The rotor of our stepper motor has eight iron cores, 12.5 mm long, and this is their repeated sheet: 960,000 a year.

The motor has two phases and must step 1.8 degrees. Around the rotor stand stator teeth 1.6 mm wide, on a bore of 64.2 mm, with an air gap of 0.1 mm. The stator's die leaves a round slug of 64.1 mm from each sheet; the assembled rotor is ground afterwards.

Ring magnets, 60 mm outside and 26.4 mm inside, each lie between two cores and make one north and the other south. South cores must stand exactly half a tooth pitch from north ones, and I don't want two kinds of sheet.

The shaft's seat is 26.04 mm, knurled to 26.2 mm, with one groove 3.98 mm wide and 2 mm deep. Each core is handled and pressed on as a unit, passes 3 N m, and must not be fitted the wrong way round.

Two phases and 1.8 degrees mean 50 teeth, 7.2 degrees apart. They are 1.6 mm wide, like the stator's. The gaps between them are 1.9 mm deep, so their roots lie on 60.2 mm, just outside the 60 mm magnets.

The sheet is stamped from the stator's slug, M400-50A, 0.5 mm thick, so its steel is already paid for. Twenty-five sheets make a core: twenty-four of these, and a first one that is pierced where these have dimples, so that no peg stands out of the core's face.

The tab in the bore, 4 mm wide, is 0.02 mm tight in the shaft's groove. It stands a quarter pitch, 1.8 degrees, off the nearest tooth. A core that is turned over therefore lands 3.6 degrees from its partner, half a pitch, and one sheet serves north and south.

Four 3 mm dimples, 21 mm from the axis, lock the sheets together in the die. Two 3 mm holes, set at 45 degrees to the tab, fit the press's pins only when the core is the right way up.

The part in build123d (millimetres):

```python
"""Rotor lamination."""

from math import cos, degrees, radians, sin, tan
from build123d import *

SHEET = 0.5
ROTOR_D, AIR_GAP = 64, 0.1
TOOTH_W, TOOTH_FLANK, TOOTH_ROOT_R = 1.6, 14, 0.95
DIMPLE_D, DIMPLE_H, DIMPLE_PRESS = 3, 0.25, 0.02  # half-sheared interlocks, each peg a little larger than its pit
ROTOR_TEETH = 50
ROTOR_PITCH = 360 / ROTOR_TEETH
CORE_BORE = 26
TAB_W = 4
TAB_H = 1.8
TAB_R = 0.3
CORE_DIMPLE_RADIUS = 21
INDEX_D, INDEX_ANGLE = 3, 45  # the pins of the press take a core by two holes, and only the right way up


def polar(radius, angle):
    return radius * cos(radians(angle)), radius * sin(radians(angle))


def turned(corners, angle):
    """Corners (x, y, radius) turned about the axis."""
    c, s = polar(1, angle)
    return [(x * c - y * s, x * s + y * c, r) for x, y, r in corners]


def outline(corners):
    """The face within corners (x, y, radius)."""
    with BuildSketch() as sketch:
        with BuildLine():
            FilletPolyline([c[:2] for c in corners], radius=[c[2] for c in corners], close=True)
        make_face()
    face = sketch.face()
    return face if face.normal_at().Z > 0 else -face


def slope(angle):
    return tan(radians(angle))


def quarters(x, y):
    return [c[:2] for k in range(4) for c in turned([(x, y, 0)], 90 * k)]


CORE_DIMPLES = quarters(CORE_DIMPLE_RADIUS, 0)
INDEX_PLACES = quarters(*polar(CORE_DIMPLE_RADIUS, INDEX_ANGLE))[::2]


def tooth_gap(d, pitch, way, over):
    """The gap between two teeth on the circle d, on +x; way is 1 if it opens inward, -1 if outward. It runs on past the teeth by over."""
    x, y = polar(d / 2, pitch / 2 - degrees(TOOTH_W / d))
    mouth = y + over * slope(TOOTH_FLANK)
    return [(x - way * over, -mouth, 0), (x + way * y / slope(TOOTH_FLANK), 0, TOOTH_ROOT_R), (x - way * over, mouth, 0), (d / 2 - way * over, 0, 0)]


def rotor_gaps():
    """A quarter pitch off the tab, so that a core that is turned over stands half a pitch off its partner. They run 0.07 past the ground teeth, just beyond the edge of the slug."""
    gap = tooth_gap(ROTOR_D, ROTOR_PITCH, -1, 0.7 * AIR_GAP)
    return [turned(gap, 90 + ROTOR_PITCH * (k + 1 / 4)) for k in range(ROTOR_TEETH)]


def rotor_section():
    with BuildSketch() as section:
        Circle(ROTOR_D / 2)
        add([outline(gap) for gap in rotor_gaps()], mode=Mode.SUBTRACT)
        Circle(CORE_BORE / 2, mode=Mode.SUBTRACT)
        with Locations((0, CORE_BORE / 2)):
            RectangleRounded(TAB_W, 2 * TAB_H, TAB_R)
        with Locations(*INDEX_PLACES):
            Circle(INDEX_D / 2, mode=Mode.SUBTRACT)
    return section.sketch


section = rotor_section()
dimples = CORE_DIMPLES
first = False

base = (Align.CENTER, Align.CENTER, Align.MIN)
with BuildPart() as sheet:
    extrude(section, SHEET)
    with Locations(*dimples):
        if not first:
            Cylinder(DIMPLE_D / 2, SHEET + DIMPLE_H, align=base)
        Cylinder((DIMPLE_D - DIMPLE_PRESS) / 2, SHEET if first else DIMPLE_H, align=base, mode=Mode.SUBTRACT)

result = sheet.part
```
